A control box stands in the grass beside a park figure, and you are to design the upright that carries it.

Heights are above the ground. The upright stands on a steel foot plate whose top is at 5 mm and which is pegged down; an 11 mm hole in the plate drains whatever stands over it. Two flat rails, each 30 mm high, are welded to the upright's front at 780 and 1,020 mm, and the box is screwed to them. The box weighs about 6 kg.

In an emergency someone strikes the stop button, 930 mm up: allow 150 N, straight back. The upright is exposed to rain all year, and a plug will close its top if it is hollow. 24 a year.

The blow on the stop button governs: 150 N × 0.925 m = 139 N·m at the foot. Square tube of 30 × 30 × 2 in S235 takes that at 139 N·m / 1.81 cm³ = 77 MPa, a third of its yield. The box's weight adds only a few N·m.

Square tube gives the rails a flat face to be welded to, which keeps the box upright. It is sawn square at both ends to 1,030 mm. Standing on the foot at 5 mm, it ends at 1,035 mm, level with the upper rail's top edge, so the rail is welded over its full height and nothing sticks up behind the box.

The tube has no holes of its own. The plug keeps rain out above, and condensation leaves through the foot's drain. It is painted after welding.

The model, in build123d:

```python
"""Stand post. z = 0 is its lower end, on the foot plate, 5 mm above the ground."""

import math
from collections import namedtuple
from build123d import *

Square = namedtuple("Square", "size wall length start end deep", defaults=(0, 0, 0))  # tube, or bar if it has no wall; start and end are mitres; deep: its size along x, if it is oblong
STAND_POST = Square(30, 2, 1030)
spec = STAND_POST

deep = spec.deep or spec.size
with BuildPart() as stock:
    with BuildSketch(Plane.XY.offset(-2 * spec.size)):
        if spec.wall:
            RectangleRounded(deep, spec.size, 2 * spec.wall)
            RectangleRounded(deep - 2 * spec.wall, spec.size - 2 * spec.wall, spec.wall, mode=Mode.SUBTRACT)
        else:
            Rectangle(deep, spec.size)
    extrude(amount=spec.length + 4 * spec.size)
    for z, mitre, keep in ((0, spec.start, Keep.TOP), (spec.length, spec.end, Keep.BOTTOM)):
        split(bisect_by=Plane((0, 0, z), z_dir=(-math.tan(math.radians(mitre)), 0, 1)), keep=keep)

result = stock.part
```
